Where the output shaft leaves a truck power take-off, a cap retains the ball bearing and carries the shaft seal.

Datum: the cap's seating face, positive outward.

- It seats on a gasket around a 72 mm bearing, whose outer ring (61 to 72 mm diameter) ends 0.2 mm below the datum. The cap must cover that ring.
- Four M6 screws on a 63 mm square, in a boss of 95 mm diameter with ears at the screws.
- Seal: 52 mm outside, 7 mm wide, pressed in from the bearing side, with its outer face at 10 mm.
- The shaft is 35 mm in diameter through the cap. The seal must run concentric with it, but the boss offers no register.
- A propeller shaft yoke turns beyond 17 mm.
- Oil inside; water and salt outside.
- Quantity: 4,000 a year.

A cup with a flange does both jobs in one piece of 3 mm sheet. DC01 draws well, and pressing costs less per piece than casting and machining at this volume. The cap is drawn, trimmed and zinc-plated.

A drawn wall is not accurate enough for a seal. The cup is therefore drawn to 51 mm inside and bored to 52 mm, which leaves a 2.5 mm wall. The seal stops against the cup's end, 10 mm from the seat, where a 39 mm hole clears the shaft by 2 mm all round. The outside ends at 13 mm, clear of the yoke.

The flange is flat from 59 mm diameter outward, so it covers the whole bearing ring.

With no register, the cap is centred on the shaft by a fitting sleeve while its screws are tightened. The screw holes are 6.4 mm, which gives 0.2 mm of shift in each direction. They are cut in the same clamping as the seal bore.

The model, in CadQuery:

```python
"""Open cap."""

import math
import cadquery as cq

CAP_PITCH = 63
CAP_R, CAP_EAR_R, CAP_T = 44, 7.5, 3
CUP_DEPTH, CUP_DRAWN_D, CUP_HOLE, CUP_BEND_R = 10, 51, 39, 1
M6_CLOSE = 6.4  # ISO 273 fine; a fitting sleeve centres the open cap on the shaft while its screws are tightened
SEAL_OD = 52


def cap_blank(height, r=CAP_R, ear_r=CAP_EAR_R, blend=3):
    ears = cq.Workplane("XY").rarray(CAP_PITCH, CAP_PITCH, 2, 2).circle(ear_r).extrude(height)
    blank = cq.Workplane("XY").circle(r).extrude(height).union(ears)
    return (
        blank.edges("|Z")
        .filter(lambda e: abs(math.hypot(e.Center().x, e.Center().y) - r) < 0.01 and abs(e.Center().y) > 1)
        .fillet(blend)
    )


def cup_form():
    """A bearing cap without its holes."""
    r_in = CUP_DRAWN_D / 2
    r_out = r_in + CAP_T
    top = CUP_DEPTH + CAP_T
    bend_in, bend_out = CUP_BEND_R, CUP_BEND_R + CAP_T
    return (
        cq.Workplane("XZ")
        .moveTo(0, top)
        .lineTo(r_out - bend_out, top)
        .tangentArcPoint((bend_out, -bend_out))
        .lineTo(r_out, CAP_T + bend_in)
        .tangentArcPoint((bend_in, -bend_in))
        .lineTo(1.5 * CAP_R, CAP_T)
        .lineTo(1.5 * CAP_R, 0)
        .lineTo(r_in + bend_out, 0)
        .tangentArcPoint((-bend_out, bend_out))
        .lineTo(r_in, CUP_DEPTH - bend_in)
        .tangentArcPoint((-bend_in, bend_in))
        .lineTo(0, CUP_DEPTH)
        .close()
        .revolve(360, (0, 0, 0), (0, 1, 0))
    )


def bearing_cap(form, screw_hole, hole):
    height = 2 * CUP_DEPTH
    screws = cq.Workplane("XY").rarray(CAP_PITCH, CAP_PITCH, 2, 2).circle(screw_hole / 2).extrude(height)
    opening = cq.Workplane("XY").circle(hole / 2).extrude(height)
    return form.intersect(cap_blank(height).cut(screws).cut(opening))


bore = cq.Workplane("XY").circle(SEAL_OD / 2).extrude(CUP_DEPTH)  # bored H8 for the seal

result = bearing_cap(cup_form(), M6_CLOSE, CUP_HOLE).cut(bore)
```
